The rear wall of an air-cooled laboratory chiller, 2,000 a year, lets warm air out behind and sideways through openings under 6 mm wide. At x/z in mm from centre line and floor, seen from behind, it holds two coolant blocks with 21 mm ports at 145/424 and 145/342, on M5 threads ±15/±15 from the upper port and ±15/12 from the lower; an evaporator by M8 studs at 69/365.5 and 69/465.5, its 27 mm drain boss at 47/326; and a tank tray, about 45 N, by M5 threads at -99/442.5 and -31/442.5. A 104 x 20.6 mm tank rib shows the level at -119/485, full at z 519; a 164 x 103 mm plate with mains switch and inlet is screwed on at x -134 and -51, z 293.5 and 384.5, and the cover at ±166/512.5; the base flange has 4.9 mm holes at 0/54 and ±133/54, and side panels 361.6 mm apart hang at z 572, their rear edges 48 mm forward of this wall's outer face.

This wall needs 210 slots, so it is cut flat from 1.21 mm steel, bent, and powder coated. The back has 120 slots of 63.5 x 4.8 mm. Each side returns 57 mm forward with 45 slots of 25.4 x 4.8 mm, which stay open when the chiller stands close to a wall. Together they give 120 x 300 + 90 x 117 mm² = 0.047 m².

The tops of the returns turn inward as ledges for the side panels. The 26 mm port holes clear the 21 mm threads, and a 32 mm hole leaves 2.5 mm round the drain boss. The level slot, 108 x 22 mm, leaves 0.7 mm on each side of the rib; three ticks beside it end at the full mark. Grooves 1 mm deep would need a cut that stops 0.21 mm short of the inner face, and a flat cut cannot, so the ticks are slots right through the sheet, 2 mm long and 1 mm high. With about 0.08 mm of powder on each edge they stay 0.84 mm open; slots 0.4 mm high would keep only 0.24 mm, which the powder could close.

The mains plate covers a 152 x 75 mm opening for its switch and inlet. Plate and cover screw into six clinch nuts, because the sheet itself would hold only one and a half turns of M5 thread.

The part in FreeCAD (millimetres):

```python
"""Rear panel."""

import math
import FreeCAD as App
import Part
from FreeCAD import Vector

HEIGHT = 575
SKIRT = 45
T = 1.21  # 18 gauge, bent to an inner radius of one thickness
CORNER = 2 * T + 0.3  # a flange ends so far short of the next wall
SCREW_HOLE = 5.5
RIVET_HOLE = 4.9
STUD_HOLE = 9
PORT_HOLE = 26
DRAIN_HOLE = 32
SPARE_HOLE, SPARE_D = Vector(7, 0, 295), 3.8
CLINCH = {3: (4.2, 6.3, 1.5), 4: (5.4, 7.9, 2), 5: (6.4, 8.7, 2), 6: (8.7, 11, 4)}  # self-clinching nuts: hole, body, height
SIDE_X = 182
LEDGE_X = 156
SIDE_TOP = HEIGHT - T - 0.15
WALL_X, WALL_TOP = SIDE_X - T, SIDE_TOP - T - 0.15  # outer faces of the returns, top of the ledges
REAR_RETURN = 57
SLOT_L, SLOT_W, SLOT_PITCH, COLUMN_PITCH, FIELD_PITCH = 63.5, 4.8, 7.95, 68.3, 76.2
REAR_ROWS = [92 + SLOT_PITCH * i for i in range(24)]
SIDE_ROWS = [501 - FIELD_PITCH * f - SLOT_PITCH * i for f in range(5) for i in range(9)]
COLUMNS = [COLUMN_PITCH * i for i in range(-2, 3)]
SHORT_COLUMN = 22
SHORT_SLOT = 25.4
LEVEL_X, LEVEL_Z, LEVEL_L, LEVEL_W = -119, 484, 108, 22
TICKS, TICK_L, TICK_W = [Vector(-104, 0, 461 + 29 * i) for i in range(3)], 2, 1  # wide enough to stay open under the powder
EAR_SCREW = (166, 512.5)
PLATE_X, PLATE_Z, PLATE_W, PLATE_H = -91, 339, 164, 103
TONGUE_XS = (-99, -31)
PORT_X, OUTLET_Z, RETURN_Z = 145, 424, 342
OUTLET_HOLES, RETURN_HOLES = [(x, z) for z in (15, -15) for x in (-15, 15)], [(-15, 12), (15, 12)]
EVAP = Vector(69, T + 8, 415.5)
EVAP_PORT = (22, 89.5)
EVAP_STUDS = 100
WET_X = EVAP.x - EVAP_PORT[0]
LOW_Z = EVAP.z - EVAP_PORT[1]
X, Y, Z = Vector(1, 0, 0), Vector(0, 1, 0), Vector(0, 0, 1)

RIVETS = [Vector(x, T, 54) for x in (-133, 0, 133)]
EAR_SCREWS = [Vector(s * EAR_SCREW[0], 0, EAR_SCREW[1]) for s in (-1, 1)]
PLATE_SCREWS = [Vector(x, 0, PLATE_Z + z) for x in (-134, -51) for z in (-45.5, 45.5)]
TRAY_SCREWS = [Vector(x, T, 442.5) for x in TONGUE_XS]
PORT_SCREWS = [Vector(PORT_X + x, T, port + z) for port, places in ((OUTLET_Z, OUTLET_HOLES), (RETURN_Z, RETURN_HOLES)) for x, z in places]
STUDS = [Vector(EVAP.x, 0, EVAP.z + s * EVAP_STUDS / 2) for s in (-1, 1)]
OUTLET_BLOCK, RETURN_BLOCK = Vector(PORT_X, T, OUTLET_Z), Vector(PORT_X, T, RETURN_Z)


def line(a, b):
    return Part.LineSegment(a, b).toShape()


def arc(a, b, c):
    return Part.Arc(a, b, c).toShape()


def folded(corners, sweep, t=T):
    """Bent sheet. The corners trace the outer face of its section; every bend is square."""
    steps = [(b - a).normalize() for a, b in zip(corners, corners[1:])]
    first, last = corners[0] + steps[1] * t, corners[-1] - steps[-2] * t  # ends of the inner face
    sides = []
    for start, end, radius in ((corners[0], corners[-1], 2 * t), (first, last, t)):
        edges = []
        for p, u, v in zip(corners[1:], steps, steps[1:]):
            centre = p + (v - u) * (2 * t)
            a, b = centre - v * radius, centre + u * radius
            edges += [line(start, a), arc(a, centre + (u - v) * (radius / math.sqrt(2)), b)]
            start = b
        sides.append(edges + [line(start, end)])
    outer, inner = sides
    wire = Part.Wire(outer + [line(corners[-1], last)] + inner[::-1] + [line(first, corners[0])])
    return Part.Face(wire).extrude(sweep)


def holes(places, d, reach=4):
    return [Part.makeCylinder(d / 2, 2 * reach, p - Y * reach, Y) for p in places]


def slot(centre, along, across, length, width, sweep):
    """A round-ended slot of the given overall length."""
    a, b, tip = along * ((length - width) / 2), across * (width / 2), along * (length / 2)
    wire = Part.Wire([
        line(centre - a - b, centre + a - b),
        arc(centre + a - b, centre + tip, centre + a + b),
        line(centre + a + b, centre - a + b),
        arc(centre - a + b, centre - tip, centre - a - b),
    ])
    return Part.Face(wire).extrude(sweep)


def ledges(first, last):
    return [  # the tops of the returns, turned in
        folded([Vector(s * WALL_X, first, WALL_TOP - 10), Vector(s * WALL_X, first, WALL_TOP), Vector(s * LEDGE_X, first, WALL_TOP)],
               Y * (last - first))
        for s in (-1, 1)]


panel = folded([Vector(-WALL_X, REAR_RETURN, SKIRT), Vector(-WALL_X, 0, SKIRT), Vector(WALL_X, 0, SKIRT), Vector(WALL_X, REAR_RETURN, SKIRT)],
               Z * (WALL_TOP - CORNER - SKIRT))
panel = panel.multiFuse(ledges(8, REAR_RETURN)).removeSplitter()

cuts = holes(PLATE_SCREWS + EAR_SCREWS, CLINCH[5][0])
cuts += holes(RIVETS, RIVET_HOLE + 0.3)
cuts += holes(TRAY_SCREWS + PORT_SCREWS, SCREW_HOLE)
cuts += holes(STUDS, STUD_HOLE)
cuts += holes([OUTLET_BLOCK, RETURN_BLOCK], PORT_HOLE)
cuts += holes([Vector(WET_X, 0, LOW_Z)], DRAIN_HOLE)
cuts += holes([SPARE_HOLE], SPARE_D)
cuts += [Part.makeBox(TICK_L, T + 2, TICK_W, p - Vector(TICK_L / 2, 1, TICK_W / 2)) for p in TICKS]

through = Y * (T + 2)
cuts += [slot(Vector(x, -1, z), X, Z, SLOT_L, SLOT_W, through) for x in COLUMNS for z in REAR_ROWS]
cuts.append(slot(Vector(LEVEL_X, -1, LEVEL_Z), Z, X, LEVEL_L, LEVEL_W, through))
cuts.append(Part.makeBox(PLATE_W - 12, T + 2, PLATE_H - 28,
                         Vector(PLATE_X - (PLATE_W - 12) / 2, -1, PLATE_Z - (PLATE_H - 28) / 2)))
cuts += [slot(Vector(-SIDE_X, SHORT_COLUMN, z), Y, Z, SHORT_SLOT, SLOT_W, X * (2 * SIDE_X)) for z in SIDE_ROWS]

result = panel.cut(cuts)
Part.show(result)
```
